Inner arm of a SCARA robot, between two bought reducers. Datum: shoulder axis on the link's underside; elbow axis at x = −175; z up.
- Shoulder output, from below: pilot 70 mm, face at z = 9.5, eight M4 on 62, 3 mm pin at x = −31.
- Elbow output, from above: pilot 60, face at z = 43.5, eight M4 on 53, pin at x = −201.5.
- Screws and an M10 grease plug enter each from the far side.
- Screw heads on the reducers' fixed rings, 95 and 80 mm across, reach 2.5 mm into the link.
- Shoulder stop: bore 30 mm from below at x = −70, 48.3 deep, circlip groove 31.4 at z = 22.8 to 24.1. A post bears above z = 24; 10 kN acts at z = −6.
- Elbow stops, from a top face at z = 53, at (−125.6, ±16.1): bore 18 × 26 deep, M12 to 40. A post bears from z = 27 to 41 and stands free above; 12 kN acts at z = 55.
- Room: 120 wide; nothing below z = 0 or, near the elbow, above z = 53.
- 600 a year.

The two output faces are 34 mm apart and look opposite ways, which suits a flat closed box: 108 × 53 mm, 283 long, with 4.5 mm walls. A closed section resists the twist from the overhung outer arm. I cast it in sand, in A356-T6, round a core that leaves through both open ends. Threads there take end covers.

Each reducer bolts to a web 8 mm thick, reached through a 72 mm hole in the opposite face; screwed covers close these. Round each pilot a 4 mm deep relief clears the screw heads on the fixed ring.

The stops set the heavy places. The shoulder post's bore runs in a 46 mm pillar from floor to roof. With 24 mm of bearing and the force 30 mm below it, the seat sees 10,000 / (30 × 24) × (4 + 6 × 30/24) = 160 MPa, close to the alloy's yield of 165. The elbow posts get 36 mm bosses, tied by a 20 mm web, with a steel bush in each seat. The posts bear over only 14 mm, and straight in the casting the same sum would give 12,000 / (18 × 14) × (4 + 6 × 14/14) = 476 MPa, nearly three times the yield, with the stud's help left out. The bush, 24 mm outside and 18 inside, reaches from z = 27 to 49 and spreads the blow over 22 mm: 12,000 / (24 × 22) × (4 + 6 × 6/22) = 128 MPa. It takes the 476 MPa itself, so it is of 42CrMo4, quenched and tempered, which yields at 750. It is pressed in and then bored to 18.

The bush ends 4 mm under the top face, to stay clear of the elbow reducer's screw heads. Above it the mouth is 24 mm wide, where the post stands free, and breaks 0.5 mm into the heads' relief; the edges there are deburred. Toward the elbow's 72 mm hole 4 mm of wall is left, but the blow runs round the elbow axis, past that wall. Whether the seats bear 12 kN still needs a crash test. The bushes are pieces of their own; the model below is the link, bored for them.

CAD program (FreeCAD, mm):

```python
"""First link."""

import math

import FreeCAD as App
import Part
from FreeCAD import Vector

ARM_1 = 175
PITCH = {3: 0.5}
CLEAR = {4: 4.5}
LEAD_IN = 0.5  # chamfer of bores and spigots


def on_circle(d, count, start=0, at=(0, 0)):
    turns = [math.radians(start + 360 * k / count) for k in range(count)]
    return [(at[0] + d / 2 * math.cos(t), at[1] + d / 2 * math.sin(t)) for t in turns]


def toward(at, length, angle):
    return at[0] + length * math.cos(math.radians(angle)), at[1] + length * math.sin(math.radians(angle))


def both_sides(*points):
    return [(x, side * y) for x, y in points for side in (1, -1)]


SIZE_20 = {"od": 95, "spline": 70, "out_pcd": 62}
SIZE_17 = {"od": 80, "spline": 60, "out_pcd": 53}
OUTPUT_SCREWS = 8
OUTPUT_START = 22.5
CLOCK_PIN_D = 3  # ISO 2338; clocks a reducer's output on the link
GREASE_PLUG_M = 10  # DIN 908 M10 x 1 on a ring DIN 7603, over each wave generator's screw
STOP_POST_SPIGOT = 26  # depth of the bored seat; an elbow post bears only in its lower 14 mm
BUFFER_SHANK_L = 24  # stands free in the link's bore
BUFFER_SEAT = {"d": 30, "spigot": 24, "end_play": 0.3, "pillar": 46}  # that bore holds the post's oiled spigot at its far end, in a pillar from floor to roof
BUFFER_CLIP = {"groove": 31.4, "groove_w": 1.3, "t": 1.2}  # DIN 472 30 x 1.2, under the spigot
BUFFER_ROOT, BUFFER_CLIP_Z = BUFFER_SHANK_L + BUFFER_SEAT["spigot"], BUFFER_SHANK_L - BUFFER_CLIP["t"]
STOP_BUSH_D = 24  # of 42CrMo4, pressed to the floor of each elbow stop's seat, then bored for the post's spigot
STOP_M = 12
STOP_STUD_L = 14
STOP_BOSS = 36
STOP_WEB = 20
J1_STOP_R = 70
J2_STOP_R = 52
J2_STOP_ANGLE = 18
J2_STOPS = both_sides(toward((-ARM_1, 0), J2_STOP_R, J2_STOP_ANGLE))
LINK_STOP = (-J1_STOP_R, 0)
LINK_H = 53
LINK_HALF = 54
LINK_FRONT = -ARM_1 - 53
LINK_BACK = 55
LINK_EDGE = 2
LINK_WALL, LINK_INNER_R, LINK_STEP, LINK_BOSS, LINK_WEB = 4.5, 12, 9, 19.5, 17.5
LINK_PILOT, HEAD_ROOM, LINK_ACCESS = 9.5, 4, 72  # depth of the pilots, room for the reducers' screw heads
J1_STEP_END, J2_STEP_END = -88, -ARM_1 + 68
END_SCREWS, END_THREAD = both_sides((21, 48), (-21, 48)), 7  # up from the middle, across
COVER_SCREW = 43.5
COVER_SCREWS = both_sides((COVER_SCREW, COVER_SCREW), (-COVER_SCREW, COVER_SCREW))
UP, DOWN = Vector(0, 0, 1), Vector(0, 0, -1)


def bore(d, z0, z1, at):
    return Part.makeCylinder(d / 2, z1 - z0, Vector(at[0], at[1], z0), UP)


def block(x0, x1, half, z0, z1):
    return Part.makeBox(x1 - x0, 2 * half, z1 - z0, Vector(x0, -half, z0))


def rounded_bar(half, z0, z1, radius):
    """A bar over the link's whole length, its long edges rounded."""
    bar = block(LINK_FRONT, LINK_BACK, half, z0, z1)
    return bar.makeFillet(radius, [e for e in bar.Edges if e.BoundBox.XLength > 1])


def drill_depth(m, thread):
    return thread + 2.5 * PITCH[m]


def on_face(origin, at):
    return [origin + Vector(x, y, 0) for x, y in at]


def holes(points, into, d, depth):
    """Holes that start at points of a face and run along into."""
    return [Part.makeCylinder(d / 2, depth, point, into) for point in points]


def tapped(points, into, m, thread):
    """Blind threads that start at points of a face."""
    return holes(points, into, m, thread) + holes(points, into, m - PITCH[m], drill_depth(m, thread))


def lead_in(point, into, d):
    """The chamfer at the mouth of a bore."""
    return Part.makeCone(d / 2 + LEAD_IN, d / 2 - LEAD_IN, 2 * LEAD_IN, point, into)


STOP_ROOT = STOP_POST_SPIGOT + STOP_STUD_L


def stop_seats():
    """For the stop posts' bushes and studs."""
    mouth = Vector(-ARM_1 + J2_STOP_R, 0, LINK_H)
    seat = holes([mouth], DOWN, STOP_BUSH_D, STOP_POST_SPIGOT)
    seat += holes([mouth], DOWN, STOP_M, STOP_ROOT)
    seat.append(lead_in(mouth, DOWN, STOP_BUSH_D))
    # swing the seat about the elbow's axis to each side
    return [tool.rotated(Vector(-ARM_1, 0, 0), UP, angle)
            for angle in (J2_STOP_ANGLE, -J2_STOP_ANGLE) for tool in seat]


def clock_pin(pcd):
    return [(-pcd / 2, 0)]


def cut_all(shape, tools):
    for tool in tools:
        shape = shape.cut(tool)
    return shape


# the face that each reducer enters, and the way into the link
LINK_SEATS = [(Vector(0, 0, 0), UP, SIZE_20), (Vector(-ARM_1, 0, LINK_H), DOWN, SIZE_17)]


def link_room():
    """The sand core's shape"""
    room = rounded_bar(LINK_HALF - LINK_WALL, LINK_WALL, LINK_H - LINK_WALL, LINK_INNER_R)
    tools = []
    steps = ([(J1_STEP_END - 10, 0), (LINK_BACK, 0), (LINK_BACK, LINK_STEP), (J1_STEP_END, LINK_STEP)],
             [(J2_STEP_END + 10, LINK_H), (LINK_FRONT, LINK_H), (LINK_FRONT, LINK_H - LINK_STEP), (J2_STEP_END, LINK_H - LINK_STEP)])
    for step in steps:
        profile = Part.makePolygon([Vector(x, -LINK_HALF, z) for x, z in step + step[:1]])
        tools.append(Part.Face(profile).extrude(Vector(0, 2 * LINK_HALF, 0)))
    for origin, into, _ in LINK_SEATS:
        tools.append(Part.makeCone(LINK_ACCESS / 2 + 3.5, LINK_ACCESS / 2 + 8, LINK_BOSS, origin + into * LINK_BOSS, into * -1))
    tools.append(bore(BUFFER_SEAT["pillar"], 0, LINK_H, LINK_STOP))
    tools += holes(on_face(Vector(0, 0, LINK_H), J2_STOPS), DOWN, STOP_BOSS, STOP_ROOT)
    x, y = J2_STOPS[0]  # webs tie the stops' bosses to each other and to the reducers'
    tools.append(block(x - STOP_WEB / 2, x + STOP_WEB / 2, y, LINK_H - STOP_ROOT, LINK_H))
    tools.append(block(LINK_STOP[0], -LINK_ACCESS / 2, STOP_WEB / 2, 0, LINK_BOSS))
    return cut_all(room, tools)


def make_first_link():
    link = rounded_bar(LINK_HALF, 0, LINK_H, LINK_EDGE)
    tools = [link_room()]
    for origin, into, size in LINK_SEATS:
        tools += holes([origin], into, size["od"] + 1, HEAD_ROOM)
        tools += holes([origin], into, size["spline"], LINK_PILOT)
        tools.append(lead_in(origin + into * HEAD_ROOM, into, size["spline"]))
        tools += holes(on_face(origin, on_circle(size["out_pcd"], OUTPUT_SCREWS, OUTPUT_START)), into, CLEAR[4], LINK_WEB)
        tools += holes(on_face(origin, clock_pin(size["out_pcd"])), into, CLOCK_PIN_D, LINK_WEB)
        tools += holes([origin], into, GREASE_PLUG_M, LINK_WEB)
        far, back = origin + into * LINK_H, into * -1
        tools += holes([far], back, LINK_ACCESS, LINK_H - LINK_WEB)
        tools += holes(on_face(far, COVER_SCREWS), back, 3, 2 * LINK_WALL)
    tools.append(bore(BUFFER_SEAT["d"], 0, BUFFER_ROOT + BUFFER_SEAT["end_play"], LINK_STOP))
    tools.append(lead_in(Vector(LINK_STOP[0], LINK_STOP[1], 0), UP, BUFFER_SEAT["d"]))
    tools.append(bore(BUFFER_CLIP["groove"], BUFFER_CLIP_Z, BUFFER_CLIP_Z + BUFFER_CLIP["groove_w"], LINK_STOP))
    tools += stop_seats()
    for end, into in ((LINK_FRONT, Vector(1, 0, 0)), (LINK_BACK, Vector(-1, 0, 0))):
        points = [Vector(end, across, LINK_H / 2 + up) for up, across in END_SCREWS]
        tools += tapped(points, into, 3, END_THREAD)
    return cut_all(link, tools).removeSplitter()


result = make_first_link()
Part.show(result)
```
